Front overlay for a water bath's control panel. It covers four push keys, keeps splashes out and is wiped with mild soap. Positions are x from the bath's centre and height above the bench.

It lies in a recess of the plastic bezel, 211.4 × 85.4, corners R2.2, 0.8 mm deep, centred at (21, 57). A raised rim, 96 × 62, corners R6, stands in the recess at (63, 57) and must stay uncovered.

Key buttons 3.5 mm across stand 0.3 mm above the recess's floor at x = −53 and −27.5, heights 45 and 29, each in a dish 15 mm wide. They click at 1.6 N within 0.25 mm. Through the overlay, a press should take no more than 4 N.

A red filter, 76 × 39 at (−40, 72.5), lies flush with the floor. Behind it are a display, 50 × 19 at (−34.5, 78), and 3 mm lamps at (−53, 57), (−27.5, 57), (−70.5, 83.5) and (−70.5, 71.5).

Yearly need: 3,000.

The keys decide the film's thickness. I choose polyester 0.25 mm thick, because bending stiffness grows with the cube of thickness and a 0.5 mm film would be eight times as stiff. I expect a key to take 3 to 4 N, to be tested.

Each key is a 13 mm disc embossed 0.5 mm high, centred over its 15 mm dish. The buttons stand 0.3 mm up, so 0.2 mm stays free and no key rests pressed. The disc's top is 0.75 mm above the recess's floor, just below the bezel's 0.8 mm edge.

The outline is 211 × 85, and the opening round the raised rim is 96.4 × 62.4. Both leave 0.2 mm a side.

Display and lamps show through plain openings, the lamps' 3.5 mm across. The red filter is bonded behind them and overlaps every opening by at least 2 mm, so water stays out.

The film is embossed warm over a flat tool and cut out on a router. Adhesive is added afterwards.

CAD program (CadQuery, mm):

```python
"""Overlay."""

import cadquery as cq

BEZEL_AT = (21, 57)
BEZEL_RIM = 2
FILM_PLAY = 0.2
OVERLAY, OVERLAY_T = (211, 85, 2), 0.25  # length, width and corner; thin enough for a key to click at 3 to 4 N
POCKET_AT = (63, 57)
POCKET = (92, 58, 4)
DISPLAY_AT, DISPLAY = (-34.5, 78), (50, 19, 1)
KEYS, KEY_D, EMBOSS = [(x, y) for y in (45, 29) for x in (-53, -27.5)], 13, 0.5
LAMPS, LAMP_D = [(-53, 57), (-27.5, 57), (-70.5, 83.5), (-70.5, 71.5)], 3.5


def rounded(at, length, width, corner, out=0):
    return (
        cq.Workplane("XY")
        .center(*at)
        .rect(length + 2 * out, width + 2 * out)
        .extrude(OVERLAY_T)
        .edges("|Z")
        .fillet(corner + out)
    )


# Its printed windows are openings, sealed by the filter film that is bonded behind them
overlay = (
    rounded(BEZEL_AT, *OVERLAY)
    .cut(rounded(POCKET_AT, *POCKET, BEZEL_RIM + FILM_PLAY))
    .cut(rounded(DISPLAY_AT, *DISPLAY))
    .cut(cq.Workplane("XY").pushPoints(LAMPS).circle(LAMP_D / 2).extrude(OVERLAY_T))
)

# embossed keys
cone = cq.Solid.makeCone(KEY_D / 2, KEY_D / 2 - EMBOSS, EMBOSS)
keys = cq.Workplane("XY").pushPoints(KEYS).eachpoint(lambda loc: cone.moved(loc))
overlay = overlay.union(keys.translate((0, 0, OVERLAY_T))).cut(keys)

result = overlay
```
